Two taper roller bearings carry a swinging lever. Their outer rings sit in one straight bore and need something between them to keep them apart.

- Bore 55 mm, in iron.
- The outer rings' facing ends are 14 mm apart. Each is flat from 45 to 53.4 mm in diameter.
- A cover with four M5 screws presses the whole row of outer rings together, with up to 40 kN.
- Inside, a stationary spacer 36 mm across stands on the shaft; the two must never touch.
- Bearing preload is set at that inner spacer, not here.
- The part is pushed in by hand during assembly and works in grease.
- 300 pieces a year.

This is a plain ring in pure compression. It is 14 mm long and 54.9 mm outside, so it slides into the 55 mm bore by hand and still lies true.

The bore is 48 mm. That leaves 6 mm all round the stationary spacer and, after the 0.3 mm edge chamfers, bears on the outer rings from 48.6 to 53.4 mm. The contact is 385 mm², so 40 kN gives about 104 MPa. C45 takes that without hardening.

It is turned from bar. Preload is set elsewhere, so the length needs no grinding to suit; the two ends only have to be parallel. Blackening protects it until it is greased.

CAD program (build123d, mm):

```python
"""Rocker sleeve."""

from collections import namedtuple
from build123d import *

STOCK = 3
ROCKER_SLEEVE_L = 14
Taper = namedtuple("Taper", "bore od width cup_width roller lean apex reach")
ROCKER_BEARING = Taper(30, 55, 17, 13, 5.9, 14.06, -76.84, 87.45)
PITCH = {3: 0.5, 4: 0.7, 5: 0.8, 6: 1, 8: 1.25, 10: 1.5, 12: 1.75, 16: 2}


def corners(w, h, about=(0, 0)):
    return [(about[0] + i * w / 2, about[1] + j * h / 2) for i, j in ((1, 1), (-1, 1), (-1, -1), (1, -1))]


Pad = namedtuple("Pad", "face size rise", defaults=(2 * STOCK,))  # a faced circle d, or rectangle (w, h, r)
Seat = namedtuple("Seat", "face d depth lead", defaults=(0.5,))  # a bore, with its lead-in chamfer


def ring(bore, od, length, edge=0.3):
    return [(bore, 0, edge), (od, 0, edge), (od, length, edge), (bore, length, edge)]


ROCKER_SLEEVE = ring(48, ROCKER_BEARING.od - 0.1, ROCKER_SLEEVE_L)


def outline(points):
    """A face through points (x, y), or (x, y, radius) where the corner is round."""
    with BuildSketch() as shape:
        area = sum(a[0] * b[1] - b[0] * a[1] for a, b in zip(points, points[1:] + points[:1]))
        Polygon(*[p[:2] for p in (points if area > 0 else points[::-1])], align=None)
        for x, y, radius in [p for p in points if len(p) > 2]:
            fillet(shape.vertices().sort_by_distance((x, y, 0))[0], radius)
    return shape.sketch


def rounded(w, h, r, about=(0, 0)):
    return outline([(*p, r) for p in corners(w, h, about)])


def turned(profile, on=Plane.XY):
    """A solid of revolution about the plane's normal, through (diameter, z) or (diameter, z, radius)."""
    with BuildPart() as solid:
        revolve(Plane.XZ * outline([(p[0] / 2, *p[1:]) for p in profile]), Axis.Z)
    return solid.part.moved(on.location)


def broken(profile):
    """A turned profile with its chamfers drawn out."""
    points = []
    for before, (d, z, *edge), after in zip(profile[-1:] + profile, profile, profile[1:] + profile[:1]):
        toward = lambda p: (d + 2 * edge[0] * ((p[0] > d) - (p[0] < d)), z + edge[0] * ((p[1] > z) - (p[1] < z)))
        points += [toward(before), toward(after)] if edge else [(d, z)]
    return points


def lathed(profile, *features):
    """A turned piece with its drilled features."""
    with BuildPart() as piece:
        with BuildSketch(Plane.XZ):
            add(outline([(d / 2, z) for d, z in broken(profile)]))
        revolve(axis=Axis.Z)
        if features:
            machine(*features)
    return piece.part


def tap_drill(holes):
    """Diameter and full depth of the drill that goes before a tap."""
    pitch = holes.pitch or PITCH[holes.d]
    return round(holes.d - pitch + 0.01, 1), holes.depth + (2.5 * pitch if holes.kind == "blind tap" else 0)


def cutters(feature):
    """The metal that a machined feature takes away."""
    if isinstance(feature, Pad):
        shape = rounded(*feature.size) if isinstance(feature.size, tuple) else Face(Wire.make_circle(feature.size / 2))
        return [Solid.extrude((feature.face * shape).face(), feature.face.z_dir * feature.rise)]
    if isinstance(feature, Seat):
        d, lead = feature.d, feature.lead
        mouth = [(d, -lead), (d + 2 * lead + 2, 1), (d, 1), (d, STOCK)] if lead else [(d, STOCK)]
        return [turned([(0, -feature.depth), (d, -feature.depth), *mouth, (0, STOCK)], feature.face)]
    d, depth = feature.d, feature.depth
    if feature.kind == "blind tap":
        core, deep = tap_drill(feature)
        end = [(0, -deep - 0.18 * core), (core, -deep), (core, -depth), (d, -depth)]
    elif feature.kind == "blind ream":
        end = [(0, -depth - 1 - 0.18 * d), (d - 0.2, -depth - 1), (d - 0.2, -depth), (d, -depth)]
    elif feature.kind == "blind":
        end = [(0, -depth - 1 - 0.3 * d), (d, -depth - 1)]
    else:
        end = [(0, -depth - 0.5), (d, -depth - 0.5)]
    wide, sunk = feature.sink or (d, 0)
    hole = turned([*end, *([(d, -sunk), (wide, -sunk)] if sunk else []), (wide, STOCK), (0, STOCK)])
    return [hole.moved(feature.face.location * Pos(*spot)) for spot in feature.spots]


def machine(*features):
    """Cuts these features out of the part that is being built."""
    add([cutter for feature in features for cutter in cutters(feature)], mode=Mode.SUBTRACT)


result = lathed(ROCKER_SLEEVE)
```
